- Two identical pieces close the sides of a gear reducer, carry its output wheel and stand it on the base.
- Datum: joint face on the wheel axis; z outward, y up.
- Housing: bore 262 H7, M12 threads at 45° on a 286 circle, 10 mm dowel on the same circle at 204°, standing out 11.5. Its wall leaves 326 mm for the flange up to z = 13.
- O-ring 262 x 3 round the spigot, in a groove in the housing's mouth from z = -0.5 to -4.1, behind 0.5 mm of shims.
- Ball bearing 170 x 28, outer face at z = 26.
- Rotating hub with a 109.8 mm seal land from z = 28 to 46; the seal is 130 x 12.
- Base 220 below the axis; M24 bolts at x = ±97.5, z = 73.
- Nothing beyond z = 138.
- Peak load per cover: 9.3 kN radial, 2.1 kN axial, 1,000 N m about the axis.
- Warm oil inside, dust outside.
- 4,000 a year.

Bearing seat and foot are one casting, so weight on the wheel reaches the base without another joint. The radial tooth forces return to the housing through the spigot, the axial one through the screws; only their torque goes on to the feet, across the screwed joint. Cast iron in sand suits the shape, drawn along the wheel axis with 1° of draft.

Spigot and bearing seat are turned together, which keeps the wheel centred in the housing. The sole is then milled from the spigot and the dowel hole, so two covers stand level.

A conical boss, 228 mm at its base and 194 mm at its face, surrounds the bearing. Six 10 mm ribs tie it to the rim across a 10 mm floor. Below, a 17 mm web and leaning 14 mm side walls lead into two pads 31 mm thick. The torque loads each pad with 1,000 / 0.195 = 5.1 kN. The 26 mm bolt holes leave play for the frame.

The seal sits flush in the boss, where it can be levered out. Screw heads are sunk in lugs level with the 22 mm rim.

The part in build123d (millimetres):

```python
"""Foot cover."""

from math import radians, tan
from build123d import *

BALL_D = 170
BALL_W = 28
OUT_SEAL_D, OUT_SEAL_W = 130, 12  # DIN 3760 seals, flush in the bosses
SEAL_ROOM = 0.5
COVER_M = 12
CLEAR = {10: 11, 12: 13.5}
COUNTERBORE = {10: 18, 12: 20}
DOWEL_SLIP = 10.03
SPIGOT_L = 11
SPIGOT_PLAY = 0.06
DRAFT, WALL, FILLET, LEAD_IN = 1, 8, 3, 2
EDGE = 0.5  # chamfer on the cut edges that a hand meets
AXIS_HEIGHT = 220
FLANGE_D = 320
OPENING_D = 262
BOLT_CIRCLE = 286
DOWEL_ANGLE = 204
FLOOR_Z, RIM_Z, WEB_Z, BOSS_Z, LEDGE_Z, TOE_Z = 10, 22, 39, 46, 66, 113
RIM_BORE, BOSS_BASE_D, BOSS_TOP_D, LUG_D, LUG_CIRCLE = 296, 228, 194, 38, 280
RIB_T, RIB_SLOPE, RIB_ANGLES = 10, 22, (22.5, 67.5, 112.5, 157.5, 247.5, 292.5)
FOOT_L, FOOT_T, FOOT_GAP, LEDGE_T = 336, 31, 132, 14
FOOT_HOLE_D, FOOT_HOLE_PITCH, FOOT_HOLE_Z = 26, 195, 73  # ISO 273, for M24
SIDE_T, SIDE_LEAN, SIDE_TOP, BULGE_AT, BULGE_R = 14, 17, 32, (112, -88), 42
BEARING_Z, BEARING_BOSS_D, BALL_ABUTMENT_D, SPIGOT_BORE = 26, 196, 158, 242
DOWEL_LUG_D, DOWEL_HOLE_DEPTH = 24, 14
HUB_WAIST_D = 122
COVER_BOLTS = PolarLocations(BOLT_CIRCLE / 2, 4, 45).locations
COVER_LUGS = PolarLocations(LUG_CIRCLE / 2, 4, 45).locations
COVER_DOWEL = Rot(Z=DOWEL_ANGLE) * Pos(X=BOLT_CIRCLE / 2)
UP = (Align.CENTER, Align.CENTER, Align.MIN)


def turned(*corners):
    """A solid about Z through corners (diameter, z) or (diameter, z, fillet radius)."""
    with BuildPart() as solid:
        with BuildSketch(Plane.XZ) as section:
            Polygon(*[(d / 2, z) for d, z, *_ in corners], align=None)
            for d, z, radius in (c for c in corners if len(c) == 3):
                fillet(section.vertices().sort_by_distance((d / 2, z))[0], radius)
        revolve(axis=Axis.Z)
    return solid.part


def spigot(bore, length):
    """Corners of a spigot from the joint face down, with a lead-in for its O-ring."""
    d = bore - SPIGOT_PLAY
    return [(d, 0), (d, LEAD_IN - length), (d - LEAD_IN, -length)]


def foot():
    """Two pads with leaning, bulged side walls, joined by a web and a ledge; the soles still have their stock."""
    top, sole = FOOT_T - AXIS_HEIGHT, -AXIS_HEIGHT - 5
    outer, inner = FOOT_L / 2, FOOT_L / 2 - SIDE_T
    lean = (SIDE_TOP - top) * tan(radians(SIDE_LEAN))
    with BuildPart() as part:
        with BuildSketch(Plane.XY.offset(FLOOR_Z)) as side:
            with Locations(BULGE_AT):
                Circle(BULGE_R)
            Polygon((0, top), (inner, top), (inner - lean, SIDE_TOP), (0, SIDE_TOP), align=None, mode=Mode.SUBTRACT)
            Polygon((FOOT_GAP / 2, sole), (outer, sole), (outer, top), (outer - lean, SIDE_TOP), (inner - lean, SIDE_TOP),
                    (inner, top), (FOOT_GAP / 2, top), align=None)
            with Locations(BULGE_AT):
                Circle(BULGE_R - SIDE_T, mode=Mode.SUBTRACT)
            fillet(side.vertices().filter_by_position(Axis.Y, top + 1, 0) + [side.vertices().sort_by_distance((inner, top))[0]], FILLET)
        extrude(amount=TOE_Z - FLOOR_Z, taper=DRAFT)
        split(bisect_by=Plane((0, top, TOE_Z)).rotated((-RIB_SLOPE, 0, 0)), keep=Keep.BOTTOM)
        mirror(about=Plane.YZ)
        with BuildSketch(Plane.XY.offset(FLOOR_Z)), Locations((0, top - LEDGE_T / 2)):
            Rectangle(FOOT_HOLE_PITCH, LEDGE_T)
        extrude(amount=LEDGE_Z - FLOOR_Z, taper=DRAFT)
        with BuildSketch(Plane.XY.offset(RIM_Z)):  # outside the rim, the foot's back is level with the rim's face
            Circle(FOOT_L)
            Circle((FLANGE_D + RIM_BORE) / 4, mode=Mode.SUBTRACT)
        extrude(amount=-RIM_Z, mode=Mode.SUBTRACT)
        with BuildPart():
            with BuildSketch(Plane.XY.offset(RIM_Z)):
                middle = outer - SIDE_T / 2
                Polygon((-middle, top - WALL), (middle, top - WALL), (middle - lean, SIDE_TOP), (lean - middle, SIDE_TOP), align=None)
                with Locations((0, BULGE_AT[1])), GridLocations(2 * BULGE_AT[0], 0, 2, 1):
                    Circle(BULGE_R - SIDE_T / 2)
            extrude(amount=WEB_Z - RIM_Z)
            for place, d in ((Pos(), RIM_BORE), *[(lug, LUG_D) for lug in COVER_LUGS[2:]]):
                with Locations(place * Pos(Z=RIM_Z)):
                    Cone(d / 2, d / 2 + 0.5, WEB_Z - RIM_Z, align=UP, mode=Mode.SUBTRACT)
        web = part.faces().filter_by(Plane.XY).filter_by_position(Axis.Z, WEB_Z - 1, WEB_Z + 1)
        walls = part.faces().filter_by(lambda face: face.bounding_box().max.Z > BOSS_Z)
        fillet(web.edges() & walls.edges(), FILLET)
    return part.part


def cover_body():
    """The foot cover without its seats and holes."""
    with BuildPart() as rib:
        with BuildSketch(Plane.XY.offset(FLOOR_Z)), Locations(((BOSS_TOP_D + RIM_BORE) / 4, 0)):
            Rectangle((RIM_BORE - BOSS_TOP_D) / 2 + WALL, RIB_T)
        extrude(amount=BOSS_Z - FLOOR_Z, taper=DRAFT)
        split(bisect_by=Plane((RIM_BORE / 2, 0, RIM_Z - 1)).rotated((0, RIB_SLOPE, 0)), keep=Keep.BOTTOM)
    with BuildPart() as body:
        add(turned((0, BOSS_Z), (BOSS_TOP_D, BOSS_Z), (BOSS_BASE_D, FLOOR_Z, FILLET), (RIM_BORE - 1, FLOOR_Z, FILLET), (RIM_BORE, RIM_Z),
                   (FLANGE_D - 1, RIM_Z), (FLANGE_D, 0), *spigot(OPENING_D, SPIGOT_L), (SPIGOT_BORE + 1, -SPIGOT_L), (SPIGOT_BORE, 0, FILLET),
                   (BEARING_BOSS_D + WALL, 0, FILLET), (BEARING_BOSS_D, BEARING_Z - BALL_W - 1), (0, BEARING_Z - BALL_W - 1)))
        with Locations(*[Rot(Z=angle) for angle in RIB_ANGLES]):
            add(rib.part)
        with Locations((0, 0, FLOOR_Z)), Locations(*COVER_LUGS):  # screw lugs, each tied to the boss
            Cone(LUG_D / 2 + 0.5, LUG_D / 2, RIM_Z - FLOOR_Z, align=UP)
        with BuildSketch(Plane.XY.offset(FLOOR_Z)), Locations(*COVER_LUGS):
            Rectangle(LUG_D, RIB_T, align=(Align.MAX, Align.CENTER))
        extrude(amount=RIM_Z - FLOOR_Z, taper=DRAFT)
        with Locations(COVER_DOWEL * Pos(Z=FLOOR_Z)):
            Cone(DOWEL_LUG_D / 2 + 0.5, DOWEL_LUG_D / 2, RIM_Z - FLOOR_Z, align=UP)
        add(foot())
    return body.part


COVER_SEATS = [(BALL_D + 2, BEARING_Z - BALL_W - 1), (BALL_D, BEARING_Z - BALL_W), (BALL_D, BEARING_Z), (BALL_ABUTMENT_D, BEARING_Z),
               (BALL_ABUTMENT_D, BEARING_Z + 4), (HUB_WAIST_D, BEARING_Z + 4), (HUB_WAIST_D, BOSS_Z - OUT_SEAL_W - SEAL_ROOM),
               (OUT_SEAL_D, BOSS_Z - OUT_SEAL_W - SEAL_ROOM), (OUT_SEAL_D, BOSS_Z - LEAD_IN), (OUT_SEAL_D + 1, BOSS_Z)]

sole = Plane((0, -AXIS_HEIGHT, FOOT_HOLE_Z), x_dir=(1, 0, 0), z_dir=(0, -1, 0))
with BuildPart() as cover:
    add(cover_body())
    add(turned((0, COVER_SEATS[0][1]), *COVER_SEATS, (0, BOSS_Z)), mode=Mode.SUBTRACT)
    chamfer(cover.edges().filter_by(GeomType.CIRCLE).filter_by_position(Axis.Z, -EDGE, EDGE).sort_by(SortBy.RADIUS)[-1], EDGE)
    split(bisect_by=sole, keep=Keep.BOTTOM)
    with Locations(sole), GridLocations(FOOT_HOLE_PITCH, 0, 2, 1):
        Hole(FOOT_HOLE_D / 2, FOOT_T)
    chamfer(cover.edges().group_by(Axis.Y)[0] + cover.edges(Select.LAST).filter_by(GeomType.ELLIPSE), EDGE)
    with Locations((0, 0, RIM_Z)), Locations(*COVER_BOLTS):
        CounterBoreHole(CLEAR[COVER_M] / 2, COUNTERBORE[COVER_M] / 2, COVER_M, RIM_Z)
    chamfer(cover.edges(Select.LAST).group_by(Axis.Z)[-1], EDGE)
    with Locations(COVER_DOWEL):
        Cylinder(DOWEL_SLIP / 2, DOWEL_HOLE_DEPTH, align=UP, mode=Mode.SUBTRACT)

result = cover.part
```
